This part carries the oil seal at the output end of a small servo motor, and must come off from the front without touching the bearing. Heights count from the mounting face, positive into the motor.

- Bracket: a recess of 45.2 mm runs from −3 (end of the pilot) to +1.5; behind it a 32 mm bore runs to the bearing's face at +3.5.
- Three M2 threads in the recess floor, on 19.5 mm radius, 120° apart. Their pan heads are 4 mm wide and 1.6 high.
- Seal: 15 × 24 × 4 mm, concentric with the 32 mm bore, its lip toward the machine's oil in front.
- The 15 mm shaft carries a circlip at 2.5 to 3.5, reaching 10.75 mm radius.
- A customer's add-on needs two M2.5 threads in the front, 28.4 mm apart.
- Nothing stands ahead of −3. Oil splash; 100,000 a year.

Everything that matters here is round and concentric, so I turn it from 6061-T6 bar. The spigot and the seal's seat are cut in one chucking.

The spigot is 31.96 mm in the 32 mm bore, so the play in this fit puts the seal about 0.02 mm off centre. It ends at 3.2, 0.3 mm short of the bearing, and the holder rests on the recess floor instead. Flange sealant between the rim and that floor keeps oil from creeping round the holder and in through the spigot's play. The seal goes in from behind, past a 0.8 mm lead-in, against a 0.8 mm front lip with a 16 mm hole. The 24 mm bore runs on behind it and clears the circlip by 1.25 mm.

The rim is 44 mm wide and lies 1 mm below the raised 34 mm middle. Its screw pockets sink the heads 0.9 mm below the rim and leave 1 mm of metal under them. The M2.5 holes are blind, 4.2 mm deep, so no oil passes through them.

The part in OpenSCAD (millimetres):

```openscad
// Seal holder.

$fn = 96;

PILOT_H = 3;
LEAD_IN = 0.3;
RECESS_Z = 1.5;
HOLDER_D = 44;
HOLDER_FACE = -2;
HOLDER_BOSS_D = 34;
HOLDER_DISH_D = 19.5;
HOLDER_DISH = 0.2;
HOLDER_HOLE = 16;
HOLDER_SPIGOT_D = 31.96;
HOLDER_END = 3.2;
FACE_SCREW_R = 19.5;
FACE_SEAT = 0.5;
FACE_HOLE = 2.2;
FACE_POCKET = 4.2;
// two M2.5 for a projecting seal holder
OPTION_R = 14.2;
OPTION_TAP = 3;
OPTION_DRILL = 4.2;
SEAL_OD = 24;
SEAL_Z = -2;

FACE_ANGLES = [90, 210, 330];
OPTION_ANGLES = [0, 180];
CORE_DRILL = 2.05;  // tap drill
eps = 0.01;

// The seal holder's section: outside from the front face to the spigot, then inside back to the front.
module holder_section() {
    c = LEAD_IN;
    boss = HOLDER_BOSS_D / 2;
    rim = HOLDER_D / 2;
    spigot = HOLDER_SPIGOT_D / 2;
    seat = SEAL_OD / 2;
    outside = [
        [boss - c, -PILOT_H],
        [boss, c - PILOT_H],
        [boss, HOLDER_FACE],
        [rim, HOLDER_FACE],
        [rim, RECESS_Z],
        [spigot, RECESS_Z],
        [spigot, HOLDER_END - c],
        [spigot - c, HOLDER_END]
    ];
    inside = [
        [seat + c, HOLDER_END],
        [seat, HOLDER_END - 0.8],
        [seat, SEAL_Z],
        [HOLDER_HOLE / 2, SEAL_Z],
        [HOLDER_HOLE / 2, HOLDER_DISH - PILOT_H],
        [HOLDER_DISH_D / 2, HOLDER_DISH - PILOT_H],
        [HOLDER_DISH_D / 2 + HOLDER_DISH, -PILOT_H]
    ];
    polygon(concat(outside, inside));
}

// A stepped hole, bored upwards from z = 0.
module counterbore(hole_d, hole_depth, bore_d, bore_depth) {
    cylinder(d = hole_d, h = hole_depth);
    translate([0, 0, -eps])
        cylinder(d = bore_d, h = bore_depth + eps);
}

difference() {
    rotate_extrude($fn = 192)
        holder_section();

    for (a = FACE_ANGLES)
        rotate([0, 0, a])
            translate([FACE_SCREW_R, 0, HOLDER_FACE])
                counterbore(FACE_HOLE, RECESS_Z - HOLDER_FACE + eps,
                            FACE_POCKET, FACE_SEAT - HOLDER_FACE);

    for (a = OPTION_ANGLES)
        rotate([0, 0, a])
            translate([OPTION_R, 0, -PILOT_H])
                counterbore(CORE_DRILL, OPTION_DRILL, 2.5, OPTION_TAP);
}
```
